Each cylinder of a drone's petrol twin has an exhaust port on top, and a flange must fix a 19 mm stainless steel exhaust pipe to it; two per aircraft make 120 a year. From the port's centre, the engine offers two M4 threads 16 mm fore and aft, on a flat face round a 17 mm port. The flange is fitted with its pipe from above, through a cowl opening 28 mm wide and 46 mm long, whose front outboard corner is cut off by 9 x 19 mm. The joint runs at about 300 °C, shakes with the engine and must stay flat enough to seal a thin gasket.

The pipe is to be welded in, so the flange takes the same metal family: 304 stainless steel, which also stands 300 °C. A flat plate with three holes is a laser job, with no tool to pay for.

The outline follows from the cowl opening. A rectangle would foul the cut-off corner, so I draw an oval: 13 mm radius round the pipe and 6 mm round each screw, joined by tangents. It measures 26 x 44 mm and passes with 1 mm to spare on each side.

The bore is 19.2 mm, which lets the pipe slip in for welding and leaves 3.4 mm of metal beside it. The screw holes are 4.5 mm, 32 mm apart, with about 4 mm between each and the bore. Gas pressure is tiny, so thickness is chosen against weld distortion and uneven clamping: 3 mm.

CAD program (OpenSCAD, mm):

```openscad
// Exhaust flange.

$fn = 96;

CLEAR_M4 = 4.5;  // clearance hole, ISO 273
PORT_PITCH = 32;
FLANGE = [26, 44, 3];
PIPE_D = 19;
eps = 0.01;

// The oval of a two-bolt flange.
module port_outline() {
    middle = FLANGE[0] / 2;
    ear = (FLANGE[1] - PORT_PITCH) / 2;
    hull() {
        circle(r = middle);
        for (turn = [1, -1])
            translate([0, turn * PORT_PITCH / 2])
                circle(r = ear);
    }
}

module port_plate(thick, bore) {
    difference() {
        linear_extrude(height = thick)
            port_outline();
        translate([0, 0, -eps])
            cylinder(h = thick + 2 * eps, d = bore);
        for (turn = [1, -1])
            translate([0, turn * PORT_PITCH / 2, -eps])
                cylinder(h = thick + 2 * eps, d = CLEAR_M4);
    }
}

module exhaust_flange() {
    port_plate(FLANGE[2], PIPE_D + 0.2);
}

exhaust_flange();
```
